At the end of a labeller's arm, a small plate with the label's peel edge swings by ±20° and is clamped by hand. Please design the post it swings on.

The arm is 10 mm aluminium with an M6 thread for the post. Heights count from its top. The swinging plate lies on the arm, 6 mm thick, with a reamed 10 mm hole. A separate tube stands on the plate round the post, up to 80 mm, and passes the clamping force down. Its 10.2 mm bore ends at 75 mm and narrows to 6.6 mm for the thread. On top come a 1.6 mm washer and an M6 wing nut 7.8 mm high. A paper web passes the post from 12 to 66 mm height, which is why the nut is up there.

The clamping force must reach the plate, not stop on the post. Hand tightening to 1.5 N m gives about 1,250 N. The post is screwed in with a spanner. Damp air; 40 a year.

The post is pivot and tie rod in one: the plate turns on its lower end, and the wing nut pulls on its upper end. It is turned from stainless 303, with the long journal supported on a centre.

The foot is a 9.5 mm M6 stud, shorter than the arm is thick, so nothing shows below. Its shoulder seats on the arm and keeps the post upright.

The journal measures 9.95 mm, 0.05 mm less than the plate's hole, and runs up to 74 mm. It ends 6 mm below the tube's top and 1 mm below the step in its bore, so the tube takes the clamping force, not the shoulder. From there an M6 thread reaches to 93 mm; washer and nut end at 89.4 mm.

Two flats, 8 mm apart, take the spanner from 66 to 74 mm, where it is easy to reach before the tube goes on.

The post is screwed in to 1.8 N m, with medium thread lock so that slackening the wing nut doesn't unscrew it. That pulls the foot down with about 1,500 N, more than the wing nut's 1,250 N, and the shoulder stays seated.

The weakest section is the 4.4 mm relief above the stud. Even if both pulls added up in full, it would carry 2,750 N ÷ 15.2 mm² = 181 MPa. The twist from screwing in, about 0.9 N m in the thread, adds 54 MPa of shear: √(181² + 3 × 54²) = 204 MPa. Annealed 303 yields at about 240 MPa, so the post holds, but the 1.8 N m should not be exceeded.

The part in OpenSCAD (millimetres):

```openscad
// Tip post.

$fn = 96;
eps = 0.01;

// the threaded foot of a pin or post
STUD_D = 6;
STUD_END_L = 9.5;
STUD_RELIEF = 2;
STUD_NECK = 4.4;

PIN_D = 10;
RUNNING = 0.05;
TIP_SLEEVE_TOP = 80;
TIP_POST_TOP = 93;
TIP_POST_FLATS = [8, 8];  // across, height
TIP_D = 6;

STUD_CHAMFER = STUD_D / 10;
SHOULDER_CHAMFER = 0.5;
TIP_CHAMFER = 0.6;

TIP_SHOULDER = TIP_SLEEVE_TOP - 6;

// The section of the turned post, with its stud under a shoulder on z = 0.
module half_section() {
    stud_r = STUD_D / 2;
    neck_r = STUD_NECK / 2;
    pin_r = (PIN_D - RUNNING) / 2;
    tip_r = TIP_D / 2;

    polygon([
        [0, -STUD_END_L],
        [stud_r - STUD_CHAMFER, -STUD_END_L],
        [stud_r, -STUD_END_L + STUD_CHAMFER],
        [stud_r, -STUD_RELIEF],
        [neck_r, -STUD_RELIEF],
        [neck_r, 0],
        [pin_r, 0],
        [pin_r, TIP_SHOULDER - SHOULDER_CHAMFER],
        [pin_r - SHOULDER_CHAMFER, TIP_SHOULDER],
        [tip_r, TIP_SHOULDER],
        [tip_r, TIP_POST_TOP - TIP_CHAMFER],
        [tip_r - TIP_CHAMFER, TIP_POST_TOP],
        [0, TIP_POST_TOP]
    ]);
}

// What two flats take off a pin's +y and -y sides.
module spanner_flats(across, z0, z1) {
    for (side = [-1, 1])
        translate([-across, side * (across / 2 + 2) - 2, z0])
            cube([2 * across, 4, z1 - z0]);
}

difference() {
    rotate_extrude() half_section();
    spanner_flats(TIP_POST_FLATS[0], TIP_SHOULDER - TIP_POST_FLATS[1], TIP_SHOULDER + eps);
}
```
